Design the upper case section of a splashed, dusty model-car servo, 20,000 a year; it sits at z = 23.2 mm (z from the servo's floor, x from its middle) on a 39.5 × 20 mm section, over lips along its four sides (1 mm high, 0.9 mm thick, 37 × 17.5 mm outside), and takes four 2 mm screws rising to z = 29.5 at x = ±17.05, y = ±7.3. At x = 9.75 it holds a sealed 6 × 10 × 3 mm bearing from z = 33.8 against 75 N, clears a 16.6 mm wheel that ends at z = 30.9, and stops that wheel's 2 mm pin (radius 5.7, top at z = 33.5) 95° either side of +x with 120 N; it also steadies 1.99 mm gear pins ending at z = 35.5, x = −0.65 and −9.35, whose gears end at z = 33.5 (up to 13.9 mm across at x = −0.65; at x = −9.35 14.2 mm up to z = 26.3 and at most 10 mm above that). It hangs at z = 28.1 on a plate with a 41 × 20.5 mm opening, by 5.2 mm rubber blocks on 48 × 10 mm centres, and a horn turns above z = 38.

One moulding in PA6-GF30 gives the bearing pocket, pin seats, stops and mounting tabs together, so one mould sets their places. The mould parts at the underside of the tabs, the widest level.

A round tower of 9.9 mm radius rises over the big wheel, with about 1.3 mm of wall. In its roof the 10 mm pocket is 3.15 mm deep, which leaves the bearing 0.15 mm of float; a relief keeps the roof off the inner ring. Bosses beside it hold the two pins in 1.99 mm seats and end 0.1 mm above the gears.

Two ribs, each 3 mm wide, hang down to z = 31.4 and overlap the stop pin by 2.1 mm.

The tabs are 2.3 mm thick. Their 5.2 mm seats open outward through 3.7 mm throats, so the rubber blocks push in and stay. Screw pilots of 1.65 mm give about 6 mm of formed thread. The top ends at z = 37.9, just under the horn.

Sealant closes the seam at z = 23.2: left dry, plastic meets plastic round lips with 0.05 mm of play, and splashes can creep in. A 0.5 mm bead of silicone-free polyurethane sealant goes round the cover's rim, passing inside the four screw holes, where the rim narrows to 0.6 mm. The screws are driven while the bead is wet, so it squeezes out and the rims still meet. Silicone won't do: its vapour would foul the brushes of the motor in the closed case.

The part in CadQuery (millimetres):

```python
"""Gear cover."""

import math
import cadquery as cq

case_l, case_w, corner_r = 39.5, 20, 1.5  # at the upper seam
upper_seam = 23.2  # closed with a 0.5 mm bead of polyurethane sealant
top_z = 36.5
seam_break = 0.12
wall_draft = 0.5
wall, floor_r = 1.2, 0.35
room_l, room_w = case_l - 2 * wall, case_w - 2 * wall
lip_t = 0.9
lip_lead = 0.2
screw_x, screw_y, column_r = 17.05, 7.3, 2.2
screw_l = 28
screw_clear = 2.2
screw_pilot = 1.65
head_seat_z = 1.5
side_lip_l, end_lip_l = 2 * (screw_x - column_r - 0.5), 2 * (screw_y - column_r - 0.5)
screw_places = [(i * screw_x, j * screw_y) for i in (-1, 1) for j in (-1, 1)]
tab_z, tab_t, tab_span, tab_w = 28.1, 2.3, 53, 18.7
tab_top = tab_z + tab_t
mount_l, mount_w, slot_d, throat_w, slot_break = 48, 10, 5.2, 3.7, 0.3  # standard servo mounting pitch
tab_rib_t, tab_rib_root, tab_rib_tip = 1, 33.1, 31.3
ledge_l, ledge_w, ledge_r, ledge_z = 38.8, 18.9, 0.8, 31.4
crown_end, crown_w, edge_r = -19, 17.5, 0.3
shelf_z, slope_foot, slope_head = 33.4, -16.2, -13.9
facet_y, facet_foot_y, facet_tip, crown_r = 7.9, 8.4, 5, 0.5
tower_r, tower_draft = 9.9, 2
boss_d, boss_z, disc_d, disc_z, shaft_hole = 13, 37.7, 10.6, 37.9, 6.3
field_w, field_end, arc_r, arc_pitch, arc_w, arc_h, arc_count, bridge_w = 13.6, -3, 7.4, 1.5, 0.9, 0.2, 5, 3.8
bar_x = -12.8
label_x = -7.75
label_l = 7.9
label_w = 13.7
label_r = 0.5
label_sink = 0.2
label_play = 0.1
skirt_room_z, crown_room_w, tower_room_r = 29.7, 14.6, 8.6
pin_boss_r, bearing_boss_r = 2, 6.2


def pitch_d(gear):
    module, teeth = gear
    return module * teeth


# Module and number of teeth
second_pinion, third_wheel = (0.3, 13), (0.3, 45)
third_pinion, output_wheel = (0.4, 12), (0.4, 40)
shaft_x = case_l / 2 - case_w / 2
middle_x = shaft_x - (pitch_d(third_pinion) + pitch_d(output_wheel)) / 2
outer_x = middle_x - (pitch_d(second_pinion) + pitch_d(third_wheel)) / 2
third_z = 31.3
third_face = 2.2
pin_d = 1.99
end_play = 0.1
pin_seat_top = 35.7
gears_top = third_z + third_face + end_play
shaft_float = 0.15
upper_bearing, upper_bearing_z = (6, 10, 3), 33.8  # MR106
ring_relief = 0.25
upper_relief_d = 8.4
stop_pin_d = 2
stop_t = 3
stop_z = 31.4
travel = 95
rib_t = 1


def level(z, x=0, y=0):
    return cq.Workplane("XY", origin=(x, y, z))


def discs(z, d, height, places=((0, 0),), taper=0):
    return level(z).pushPoints(list(places)).circle(d / 2).extrude(height, taper=taper)


def profile(*points):
    return cq.Workplane("XZ").polyline(points).close()


def drafted(z, length, width, height, angle=wall_draft, r=0.0, at=(0, 0)):
    """Block up or down from z that narrows by angle on its way; r rounds its upright corners."""
    if angle < 0:  # drawn from its wide end
        spread = abs(height) * math.tan(math.radians(-angle))
        return drafted(z + height, length + 2 * spread, width + 2 * spread, -height, -angle, r + spread if r else 0.0, at)
    outline = cq.Sketch().rect(length, width)
    if r:
        outline = outline.vertices().fillet(r)
    return level(z, *at).placeSketch(outline).extrude(height, taper=angle)


def half_space(origin, x_dir, normal, offset=0.0):
    """A block large enough to stand for all that lies beyond a plane."""
    plane = cq.Plane(origin, x_dir, normal)
    return cq.Workplane(plane).workplane(offset=offset).rect(2 * case_l, 2 * case_l).extrude(case_w)


def gear_room():
    """The hollow of the gear cover, with its bosses and stops standing in it."""
    roof, pocket_top = top_z - wall, upper_bearing_z + upper_bearing[2] + shaft_float
    # Under the crown, following its shelf and slope
    inner_end = crown_end + wall
    room = (
        drafted(upper_seam, shaft_x - inner_end, crown_room_w, roof - upper_seam, at=((shaft_x + inner_end) / 2, 0))
        .faces(">Z").edges().fillet(floor_r)
    )
    room = room.cut(
        profile(
            (crown_end, shelf_z - wall),
            (slope_foot + wall, shelf_z - wall / 2),
            (slope_head + wall / 2, roof),
            (slope_head + wall / 2, top_z),
            (crown_end, top_z),
        ).extrude(case_w, both=True)
    )
    # Skirt and tower
    room = room.union(drafted(upper_seam, room_l, room_w, skirt_room_z - upper_seam).faces(">Z").edges().fillet(floor_r))
    # The four screw columns, running out past the corners
    for i in (-1, 1):
        for j in (-1, 1):
            corner = (i * (screw_x + column_r), j * (screw_y + column_r))
            room = room.cut(drafted(upper_seam, 4 * column_r, 4 * column_r, roof - upper_seam, -wall_draft, column_r, corner))
    room = room.union(
        discs(upper_seam, 2 * tower_room_r, roof - upper_seam, [(shaft_x, 0)], wall_draft)
        .faces(">Z").edges().fillet(floor_r)
    )
    for length, width in ((side_lip_l + 4 * lip_lead, room_w + 2 * lip_lead), (room_l + 2 * lip_lead, end_lip_l + 4 * lip_lead)):
        room = room.union(drafted(upper_seam, length, width, 2 * lip_lead, 35))  # lead-in for the lips
    # Bosses for the bearing and the two pins, tied by a rib
    pins = [(middle_x, 0), (outer_x, 0)]
    room = (
        room.cut(discs(upper_bearing_z, 2 * bearing_boss_r, top_z - upper_bearing_z, [(shaft_x, 0)]))
        .cut(discs(gears_top, 2 * pin_boss_r, top_z - gears_top, pins))
        .cut(level(upper_bearing_z + lip_t, (shaft_x + outer_x) / 2).rect(shaft_x - outer_x, rib_t).extrude(wall))
    )
    # Two stops for the pin of the output gear
    for side in (-1, 1):
        stop = drafted(stop_z, 4, stop_t, top_z - stop_z, -wall_draft, at=(tower_room_r - 1.5, side * (stop_pin_d + stop_t) / 2))
        room = room.cut(stop.rotate((0, 0, 0), (0, 0, 1), side * travel).translate((shaft_x, 0, 0)))
    # Bearing pocket, clear of the inner ring, and the shaft's opening
    r, relief = upper_bearing[1] / 2, upper_relief_d / 2
    pocket = [
        (0, upper_bearing_z),
        (r + 0.3, upper_bearing_z),
        (r, upper_bearing_z + 0.3),
        (r, pocket_top),
        (relief, pocket_top),
        (relief, pocket_top + ring_relief),
        (shaft_hole / 2, pocket_top + ring_relief),
        (shaft_hole / 2, disc_z),
        (0, disc_z),
    ]
    room = room.union(
        cq.Workplane("XZ", origin=(shaft_x, 0, 0)).polyline(pocket).close().revolve(360, (0, 0, 0), (0, 1, 0))
    )
    # Pin seats and screw pilots, each with a lead-in
    return (
        room.union(discs(gears_top, pin_d, pin_seat_top - gears_top, pins))
        .union(discs(gears_top, pin_d + 0.5, 0.3, pins, 45))
        .union(discs(upper_seam, screw_pilot, head_seat_z + screw_l + 0.7 - upper_seam, screw_places))
        .union(discs(upper_seam, screw_clear, 0.5, screw_places, 35))
    )


def crown():
    """The raised block of the gear cover: a shelf that rises toward the tower, and on it the top with its end slope and two side facets."""
    shelf_plane = (
        (crown_end, 0, shelf_z),
        (facet_tip - crown_end, 0, top_z - shelf_z),
        (shelf_z - top_z, 0, facet_tip - crown_end),
    )
    shelf = drafted(ledge_z, shaft_x - crown_end, crown_w, top_z - ledge_z, at=((shaft_x + crown_end) / 2, 0))
    shelf = (
        shelf.cut(half_space(*shelf_plane))
        .edges(cq.selectors.BoxSelector((crown_end - 0.1, -case_w, ledge_z + 0.1), (facet_tip, case_w, top_z - 0.1)))
        .fillet(edge_r)
    )
    top = profile(
        (slope_foot, shelf_z), (slope_head, top_z), (shaft_x, top_z), (shaft_x, shelf_z)
    ).extrude(crown_w / 2, both=True)
    for side in (-1, 1):
        foot = cq.Vector(slope_foot, side * facet_foot_y, shelf_z)
        head = cq.Vector(slope_head, side * facet_y, top_z)
        tip = cq.Vector(facet_tip, side * facet_foot_y, top_z)
        top = top.cut(half_space(head, tip - head, (tip - head).cross(foot - head) * side))
    top = (
        top.edges(cq.selectors.BoxSelector((slope_foot, -case_w, shelf_z + 0.1), (0, case_w, top_z + 0.1)))
        .fillet(crown_r)
        .intersect(half_space(*shelf_plane, offset=-edge_r))
    )
    return shelf.union(top)


def make_gear_cover():
    swell = (tab_z - upper_seam) * math.tan(math.radians(wall_draft))
    # Skirt, widest at the underside of the tabs
    widest = (tab_z, case_l + 2 * swell, case_w + 2 * swell)
    cover = drafted(*widest, upper_seam - tab_z, r=corner_r + swell).faces("<Z").edges().chamfer(seam_break)
    cover = cover.union(drafted(*widest, tab_t, r=corner_r + swell))
    # Tabs with four open slots
    slots = [(i * mount_l / 2, j * mount_w / 2) for i in (-1, 1) for j in (-1, 1)]
    tabs = (
        drafted(tab_z, tab_span, tab_w, tab_t, r=corner_r)
        .cut(discs(tab_z, slot_d, tab_t, slots, -wall_draft))
        .cut(discs(tab_top, slot_d + 2 * slot_break, -2 * slot_break, slots, 45))
    )
    for x, y in slots:
        tabs = tabs.cut(drafted(tab_z, slot_d / 2, throat_w, tab_t, -wall_draft, at=(x * tab_span / mount_l, y)))
    cover = cover.union(tabs)
    # Ledge, crown and tower
    ledge = drafted(tab_top, ledge_l, ledge_w, ledge_z - tab_top, tower_draft, ledge_r).faces(">Z").edges().fillet(edge_r / 2)
    tower = (
        discs(tab_top, 2 * tower_r, top_z - tab_top, [(shaft_x, 0)], tower_draft)
        .faces(">Z").edges().fillet(edge_r)
    )
    boss = (
        discs(top_z, boss_d, boss_z - top_z, [(shaft_x, 0)], tower_draft)
        .faces(">Z").edges().fillet(edge_r)
        .union(discs(boss_z, disc_d, disc_z - boss_z, [(shaft_x, 0)]))
    )
    cover = cover.union(ledge).union(crown()).union(tower).union(boss)
    # A rib on each tab
    root, tip = -crown_end - 0.3, tab_span / 2 - 0.05
    rib = (
        profile((root, tab_top), (tip, tab_top), (tip, tab_rib_tip), (root, tab_rib_root))
        .extrude(tab_rib_t / 2, both=True)
        .faces(">Z").edges("not <X").fillet(edge_r / 2)
    )
    cover = cover.union(rib).union(rib.mirror("YZ"))
    # Low ribs round the shaft, three of them bridged, and a straight one beyond the label
    arcs = level(top_z, shaft_x - arc_r - 2 * arc_pitch - arc_w / 2).rect(2 * arc_pitch, bridge_w).extrude(arc_h)
    for k in range(arc_count):
        r = arc_r + k * arc_pitch
        arcs = arcs.union(
            level(top_z, shaft_x).circle(r + (arc_w if k < arc_count - 1 else arc_pitch)).circle(r).extrude(arc_h)
        )
    field = level(top_z, field_end).box(
        shaft_x + arc_r + arc_w + 0.1 - field_end, field_w, arc_h, centered=(False, True, False)
    )
    outside = (
        level(top_z, shaft_x)
        .box(case_w, case_w, arc_h, centered=(False, True, False))
        .cut(discs(top_z, 2 * arc_r + arc_w + arc_pitch, arc_h, [(shaft_x, 0)]))
    )
    cover = cover.union(arcs.intersect(field).cut(outside))
    cover = cover.union(level(top_z, bar_x).rect(arc_w, field_w).extrude(arc_h))
    # Recess for the label
    cover = cover.cut(
        drafted(top_z, label_l + 2 * label_play, label_w + 2 * label_play, -label_sink, 0, label_r + label_play, (label_x, 0))
    )
    return cover.cut(gear_room())


result = make_gear_cover()
```
